Seven sprung copper fingers close each pole of a 1250 A air circuit breaker, and the part wanted is the fixed contact pad that they press on, 8,000 a year. It is silver brazed by induction to the flat end of a copper bar 40 mm wide; from the bar's axis, that face reaches 7.5 mm down, and a steel arc horn starts 9 mm up. The fingers' silver-nickel pads are 5 mm wide at 5.2 mm pitch and touch from 4.5 mm below to 4.5 mm above the axis, with an estimated 480 N in all; their springs can follow about 3.5 mm of wear, the arc is drawn on the horn and not here, and a short circuit peaks at 145 kA. The fingers turn about a pin 25 mm below the axis. Above their pads they have arcing toes, which reach 21 mm above the axis and stand 1 mm off the horn when the pole is closed.

At the peak each finger passes 145 / 7 = 21 kA, so the danger here is welding. Silver tin oxide resists it well, and it meets a different material, silver nickel, on the fingers. It is pressed from powder and sintered, which gives the plain shape without cutting silver to waste. But braze wets the tin oxide poorly, so the face on the bar, z = 0 in the model, is a layer of 0.3 mm of fine silver, pressed and sintered with the rest and counted in the pad's thickness.

The row of fingers is 6 x 5.2 + 5 = 36.2 mm wide. The pad is 38 mm, so it has 0.9 mm to spare at each end and still lies within the 40 mm bar. Its height of 10 mm leaves 0.5 mm above and below the 9 mm that the fingers touch, and 4 mm up to the horn.

It is 2 mm thick. The fingers' springs can follow more than that, but the toes end the wear first: they meet the horn once fixed and moving pad together have lost 1 x (25 + 4.5) / (25 + 21) = 0.64 mm, and would then hold the fingers off the pad. So the contacts must be replaced before 0.6 mm is gone, and at least 2 - 0.3 - 0.6 = 1.1 mm of silver tin oxide is then left. A thinner pad would bring the toes nearer to the horn. Silver is costly, so the pad covers little more than the fingers touch: 38 x 10 x 2 = 760 mm³.

The model, in FreeCAD:

```python
"""Fixed pad."""

import FreeCAD as App
import Part
from FreeCAD import Vector

BAR_W = 40
PAD_T, PAD_H = 2, 10  # the thickness includes 0.3 of fine silver at z = 0, for the braze
PAD_W = BAR_W - 2
CORNER_R = 0.5

pad = Part.makeBox(PAD_W, PAD_H, PAD_T, Vector(-PAD_W / 2, -PAD_H / 2, 0))
corners = [
    e for e in pad.Edges
    if abs(e.Vertexes[0].X - e.Vertexes[-1].X) < 1e-6
    and abs(e.Vertexes[0].Y - e.Vertexes[-1].Y) < 1e-6
]

result = pad.makeFillet(CORNER_R, corners)
Part.show(result)
```
